A back-assist suit pulls on the wearer's right thigh through a wrapped cuff. Design the cuff's padding, which also sets the cuff's outline.

The thigh measures 480 to 540 mm round, over clothing, and narrows downward by about 3 degrees a side. The cuff closes in front: a flap with a 50 × 50 mm hook patch under it grips the cuff's own outer face, and must do so at both thigh sizes.

A 0.5 mm lining goes inside the padding and a 1 mm loop-pile face outside. A tape binds all three round the edge, covering 7 mm, with its seam 5.5 mm in. Because the cuff is curved, face and lining differ from the padding in length by up to 2%, and the sewer needs a way to match them.

At the back of the thigh an elastic is sewn through all layers under a patch 145 mm wide and 25 high. It pulls upward with up to 140 N. The cuff is washed at 40 °C. 2,000 a year.

The cuff must not ride up under 140 N, so it is cut as a shallow arc. Wrapped, the arc becomes a cone that narrows downward like the thigh, and an upward pull seats it on the thicker part.

The padding is closed-cell foam, 2 mm thick: soft under the anchored elastic, thin enough to lap over itself, and slow to take up water.

It is about 690 mm long, so the ends lap by about 140 mm on the largest thigh and 200 on the smallest, and the hook patch lands on the face in both cases. Round the back it is about 83 mm high, which leaves cloth above and below the elastic's patch. The flap's end is lower, and all its corners are rounded so that the binding can follow them.

Five pairs of notches, 2.5 mm in radius, mark both long edges. Sewn notch on notch, the longer face and shorter lining spread their difference evenly. The notches end 3 mm short of the binding's seam, hidden under the tape. One die cuts it all.

The model, in build123d:

```python
"""Right cuff core."""

import math
from collections import Counter
from functools import cache
from build123d import *

LINING = 0.5
FACE = 1
BELT_FOAM = 2
WEBBING = 1.2
ELASTIC = 1.5
BINDING = 0.5
BINDING_BEAD = 1.6
PLY = WEBBING + 0.1
NOTCH = 2.5  # radius of the matching notches, which end 3 short of the binding's seam
BELT_OUT, BELT_IN = BELT_FOAM / 2 + FACE, -BELT_FOAM / 2 - LINING
OVERLAP = BELT_OUT - BELT_IN + 2 * BINDING
ANCHOR_PATCH = (0, -20, 0, 145, 25)  # low on the cuff, so that the elastic sewn under it stretches over nearly all its length
CUFF_Z = 58
CUFF_SIZE = 78
CUFF_CONE = 3
CUFF_FRONT_RADIUS, CUFF_BACK_RADIUS = 70, 35
LEFT_FLAP_TURN, RIGHT_FLAP_TURN = 56, 36
CUFF = [(-318, 15, 20), (-150, 42, 700), (130, 42, 700), (310, 7, 200), (380, -27, 10), (364, -84, 20), (215, -59, 700), (60, -40, 600), (-140, -44, 700), (-300, -66, 20)]
CUFF_NOTCHES = (-262, -122, 0, 125, 270)
CLOTH = 1


def flipped(v):
    return Vector(-v.X, v.Y, v.Z)


def panel(row, h=0, heading=0):
    """The plane of a panel, h above it. Its x runs level to the right, as seen from outside, or is turned up from there."""
    x, y, z, turn, tilt = row[:5]
    return Plane(Pos(x, y, z) * Rot(0, 0, turn) * Rot(90 - tilt, 0, 0) * Rot(0, 0, heading)).offset(h)


def shifted(plane, u=0, v=0, h=0, heading=0):
    return Plane(plane.location * Pos(u, v, h) * Rot(0, 0, heading))


class Drape:
    """The way of a flat pattern over the body: flat panels with rolled bends between them.
    A pattern is drawn in u (along) and v (across); h is the height over the way."""

    def __init__(self, plane, rolls=()):
        self.panels, self.rolls, self.bends = [plane], [], []
        for axis, angle in rolls:
            self.roll(axis, angle)

    def roll(self, axis, angle):
        """Bends the cloth round an axis that is parallel to its last panel."""
        last = self.panels[-1]
        centre = last.to_local_coords(axis.position)
        along = last.to_local_coords(axis.position + axis.direction) - centre
        ahead = Vector(-along.Y, along.X) * math.copysign(1, centre.Z)
        width = abs(centre.Z) * math.radians(angle)
        origin = axis.position + (last.from_local_coords(-ahead * width) - axis.position).rotate(axis, angle)
        self.panels.append(Plane(origin, last.x_dir.rotate(axis, angle), last.z_dir.rotate(axis, angle)))
        self.rolls.append((axis, angle))
        self.bends.append((Vector(centre.X, centre.Y), ahead, width, centre.Z))
        return self

    def onto(self, row, h=0):
        """Bends it onto a panel of the body, h above that; a negative radius is hollow."""
        last, target = self.panels[-1], panel(row)
        along = last.z_dir.cross(target.z_dir)
        slide = target.z_dir.cross(along)
        foot = target.origin - target.z_dir * row[5]
        centre = foot - slide * (((foot - last.origin).dot(last.z_dir) + row[5] + h) / slide.dot(last.z_dir))
        return self.roll(Axis(centre, along), last.z_dir.get_angle(target.z_dir))

    def crease(self, frame, angle, radius):
        """Bends it from the y axis of a frame on its last panel, away from the frame's z; a negative radius, toward it."""
        return self.roll(Axis(frame.offset(-radius).origin, frame.y_dir * math.copysign(1, radius)), angle)

    def fold(self, run, angle, radius, skew=0):
        """Goes on along u past the last bend, and bends there."""
        return self.crease(shifted(self.panels[-1], self.end() + run, heading=skew), angle, radius)

    def doubled(self, frame, bar, wrap, nose):
        """Leads webbing, which comes along -x of the frame, round a bar over its origin and back on top of itself."""
        radius, hollow = (bar + WEBBING) / 2, nose + WEBBING / 2
        self.roll(Axis(frame.offset(radius).origin, frame.y_dir), 180 + wrap)
        return self.roll(Axis(frame.from_local_coords((nose_place(bar, wrap, nose), 0, PLY + hollow)), -frame.y_dir), wrap)

    def end(self):
        """Where the line v = 0 leaves the last bend."""
        if not self.bends:
            return 0
        start, ahead, width, _ = self.bends[-1]
        return (start.dot(ahead) + width) / ahead.X

    def spot(self, point):
        """The u and v of a point on the last panel."""
        return tuple(self.panels[-1].to_local_coords(point))[:2]

    def raised(self, h):
        return Drape(self.panels[0].offset(h), self.rolls)

    def reversed(self):
        return Drape(self.panels[-1], [(axis.reverse(), angle) for axis, angle in self.rolls[::-1]])

    def mirrored(self):
        first = self.panels[0]
        rolls = [(Axis(flipped(axis.position), -flipped(axis.direction)), angle) for axis, angle in self.rolls]
        return Drape(Plane(flipped(first.origin), flipped(first.x_dir), flipped(first.z_dir)), rolls)

    def stretched(self, u, v, h):
        """Where u, v lies in the pattern of the layer h higher."""
        spot = moved = Vector(u, v)
        for start, ahead, width, radius in self.bends:
            if (run := (spot - start).dot(ahead)) <= 0:
                break
            moved -= ahead * (min(run, width) * h / radius)
        return moved.X, moved.Y

    def at(self, u, v, h=0):
        spot = Vector(u, v)
        for plane, (axis, _), (start, ahead, width, radius) in zip(self.panels, self.rolls, self.bends):
            run = max((spot - start).dot(ahead), 0)
            if run < width:
                arm = plane.from_local_coords(spot - ahead * run + Vector(0, 0, h)) - axis.position
                return axis.position + arm.rotate(axis, math.degrees(run / abs(radius)))
        return self.panels[-1].from_local_coords((u, v, h))

    def tangents(self, h):
        """Point and normal of the planes that touch it, h above it, on each panel and at each quarter of a bend."""
        for plane, (axis, angle) in zip(self.raised(h).panels, [*self.rolls, (Axis.Z, 0)]):
            for turn in sorted({angle * k / 4 for k in range(4)}):
                yield axis.position + (plane.origin - axis.position).rotate(axis, turn), plane.z_dir.rotate(axis, turn)

    def parts(self, pattern):
        """The pattern cut up where bends begin and end: panels have even numbers, bends odd ones."""
        out, rest = [], pattern.faces()
        lines = [Plane(start + ahead * run, z_dir=ahead) for start, ahead, width, _ in self.bends for run in (0, width)]
        for k, line in enumerate(lines):
            faces = [f for face in rest for f in Compound(face.split(line, Keep.ALL)).faces()]
            rest = [f for f in faces if line.to_local_coords(f.center()).Z > 0]
            out += [(k, f) for f in faces if f not in rest]
        return out + [(len(lines), f) for f in rest]

    def seam(self, k, edge, h, out=0):
        """An edge of the pattern as it lies on the body, moved out to its right."""
        spots = [edge @ t + (edge % t).cross(Vector(0, 0, out)) for t in ((1 - math.cos(math.pi * i / 24)) / 2 for i in range(25))]
        spots = [self.at(p.X, p.Y, h) for p in spots]
        if k % 2 == 0 and edge.geom_type == GeomType.CIRCLE:
            return Edge.make_three_point_arc(*spots[::12])
        if k % 2 == 0 or ((spots[0] + spots[-1]) / 2 - spots[12]).length < 1e-7:
            return Edge.make_line(spots[0], spots[-1])
        return Edge.make_spline(spots)

    def skin(self, parts, h):
        for k, face in parts:
            if k % 2 == 0:
                yield self.panels[k // 2].offset(h) * face
                continue
            (axis, angle), (start, ahead, _, _) = self.rolls[k // 2], self.bends[k // 2]
            across = Vector(-ahead.Y, ahead.X)
            middle = start + across * (face.center() - start).dot(across) + Vector(0, 0, h)
            ruling = self.panels[k // 2] * Edge.make_line(middle - across * 300, middle + across * 300)
            roller = Face.revolve(ruling.rotate(axis, -10), angle + 20, axis)
            outer, *holes = [Wire([self.seam(k, edge, h) for edge in wire.edges()]) for wire in (face.outer_wire(), *face.inner_wires())]
            patch = (roller - roller.make_holes([outer])).face()
            yield patch.make_holes(holes) if holes else patch

    def edges(self, parts):
        """The cut edges: those that no two parts share."""
        middle = lambda edge: tuple(round(c, 3) for c in edge @ 0.5)
        count = Counter(middle(edge) for _, face in parts for edge in face.edges())
        return [(k, face, edge) for k, face in parts for edge in face.edges() if count[middle(edge)] == 1]

    def wall(self, parts, low, high):
        for k, _, edge in self.edges(parts):
            if k % 2 == 0:
                yield self.panels[k // 2].offset(low) * Face.extrude(edge, (0, 0, high - low))
            else:
                yield Face.make_surface_from_curves(self.seam(k, edge, low), self.seam(k, edge, high))

    def bead(self, parts, low, high):
        """The fold of a binding tape round the cut edges."""
        for k, face, edge in self.edges(parts):
            right = -1 if face.is_inside(edge @ 0.5 + (edge % 0.5).cross(Vector(0, 0, 0.01))) else 1
            turns = [math.pi * i / 5 for i in range(6)]
            lines = [self.seam(k, edge, (low + high) / 2 + (high - low) / 2 * math.cos(t), right * BINDING_BEAD * math.sin(t)) for t in turns]
            yield from (Face.make_surface_from_curves(a, b) for a, b in zip(lines, lines[1:]))


def nose_place(bar, wrap, nose):
    """How far behind a bar doubled webbing closes again."""
    radius, hollow = (bar + WEBBING) / 2, nose + WEBBING / 2
    return (radius + hollow - (PLY + hollow - radius) * math.cos(math.radians(wrap))) / math.sin(math.radians(wrap))


def outline(corners):
    with BuildSketch() as pattern:
        with BuildLine():
            FilletPolyline([c[:2] for c in corners], radius=[c[2] for c in corners], close=True)
        make_face()
    return pattern.sketch if pattern.face().normal_at().Z > 0 else Sketch([-pattern.face()])


def band(start, end, width):
    """A length of woven band, with square ends."""
    with BuildSketch() as pattern:
        with Locations(((start + end) / 2, 0)):
            Rectangle(abs(end - start), width)
    return pattern.sketch


def furrows(lines, width):
    with BuildSketch() as pattern:
        for a, b in ((Vector(a), Vector(b)) for a, b in lines):
            with Locations((a + b) / 2):
                Rectangle((b - a).length + width / 2, width, rotation=math.degrees(math.atan2(b.Y - a.Y, b.X - a.X)))
    return pattern.sketch


def cloth(way, pattern, thickness, lines=(), width=0, depth=0):
    """A piece that is cut flat to its pattern, and whose middle layer goes that way. The lines are furrows that its cloth is woven with."""
    parts, half = way.parts(pattern), thickness / 2
    lands, floors = (way.parts(pattern - furrows(lines, width)), way.parts(furrows(lines, width))) if lines else (parts, [])
    with BuildPart() as piece:
        add(Solid(Shell([
            *way.skin(parts, -half), *way.wall(parts, -half, half), *way.skin(lands, half),
            *way.wall(floors, half - depth, half), *way.skin(floors, half - depth)])))
    piece.part.way, piece.part.pattern, piece.part.thickness, piece.part.relief = way, pattern, thickness, (lines, width, depth)
    return piece.part


def raised_outline(way, corners, h):
    return outline([(*way.stretched(u, v, h), radius) for u, v, radius in corners])


def notched_outline(way, corners, h, notches):
    """The pattern of the layer h above the core, with a notch in both edges at each u. Notch on notch, the layers are sewn into the body's curve."""
    whole, core_edge = raised_outline(way, corners, h), outline(corners).wire()
    spots = [spot for u in notches for spot in core_edge.intersect(Edge.make_line((u, -200), (u, 200))).vertices()]
    with BuildSketch() as pattern:
        add(whole)
        for spot in spots:
            with Locations(whole.wire().closest_points(way.stretched(spot.X, spot.Y, h))[0]):
                Circle(NOTCH, mode=Mode.SUBTRACT)
    return pattern.sketch


def layer(way, corners, low, thickness, notches=()):
    """Cloth that lies on a way, with its underside at the height low."""
    h = low + thickness / 2
    return cloth(way.raised(h), notched_outline(way, corners, h, notches), thickness)


def laid_band(way, place, low, thickness):
    """A length of band that lies on a way at (u, v, heading, length, width), with its underside at the height low."""
    (u, v, heading, length, width), h = place, low + thickness / 2
    start = shifted(way.panels[0], *way.stretched(u, v, h), h, heading)
    return cloth(Drape(start, way.rolls), band(-length / 2, length / 2, width), thickness)


def make_anchor_patch():
    return laid_band(cuff_way(LEFT_FLAP_TURN), ANCHOR_PATCH, BELT_OUT + BINDING + ELASTIC, WEBBING)


def cuff_row(turn, radius, x=0):
    return (*Vector(0, -CUFF_SIZE, CUFF_Z).rotate(Axis.Z, turn) + Vector(x, 0, 0), turn, -CUFF_CONE, radius)


@cache
def cuff_way(flap_turn):
    """From the under end in front, round the outside and the back, to the flap, whose tip stands off."""
    under = Drape(panel(cuff_row(180, 0))).onto(cuff_row(90, CUFF_BACK_RADIUS)).onto(cuff_row(0, CUFF_FRONT_RADIUS)).onto(cuff_row(-90, CUFF_FRONT_RADIUS))
    way = under.reversed().onto(cuff_row(-90, CUFF_BACK_RADIUS)).onto(cuff_row(0, CUFF_FRONT_RADIUS - OVERLAP), OVERLAP)
    return way.roll(under.rolls[1][0].reverse(), flap_turn)


def make_left_cuff_core(flap_turn=LEFT_FLAP_TURN):
    return layer(cuff_way(flap_turn), CUFF, -BELT_FOAM / 2, BELT_FOAM, CUFF_NOTCHES)


def lofted(sections):
    return Solid.make_loft([Wire([Edge.make_spline(points, periodic=True, parameters=list(range(len(points) + 1)))]) for points in sections], ruled=True)


def hollow(sections, shut=()):
    """A skin through sections; shut names the ends, 0 or -1, that are closed."""
    room = []
    for i, points in enumerate(sections):
        below, above = sections[max(i - 1, 0)], sections[min(i + 1, len(sections) - 1)]
        up = (points[len(points) // 4] - points[0]).cross(points[len(points) // 2] - points[0]).normalized()
        lift = up * CLOTH * ((i == 0 and 0 in shut) - (i == len(sections) - 1 and -1 in shut))
        room.append([])
        for k, point in enumerate(points):
            inward = up.cross(points[(k + 1) % len(points)] - points[k - 1]).normalized()
            rise = above[k] - below[k]
            lean = rise.dot(inward) / rise.dot(up)
            room[-1].append(point + inward * (CLOTH * math.hypot(1, lean) + lean * lift.dot(up)) + lift)
    outer, inner = lofted(sections), lofted(room)
    ends = [solid.faces().filter_by(GeomType.PLANE).sort_by_distance(sum(sections[0], Vector()) / len(sections[0])) for solid in (outer, inner)]
    faces = [face for solid in (outer, inner) for face in solid.faces().filter_by(GeomType.PLANE, reverse=True)]
    for end in (0, -1):
        faces += [ends[0][end], ends[1][end]] if end in shut else [Face(ends[0][end].outer_wire(), [ends[1][end].outer_wire()])]
    with BuildPart() as skin:
        add(Solid(Shell(faces)))
    return skin.part


patch = make_anchor_patch()
piece = make_left_cuff_core(RIGHT_FLAP_TURN)

lines, width, depth = piece.relief

result = cloth(piece.way.mirrored(), mirror(piece.pattern, Plane.XZ), piece.thickness, [[(u, -v) for u, v, *_ in line] for line in lines], width, depth)
```
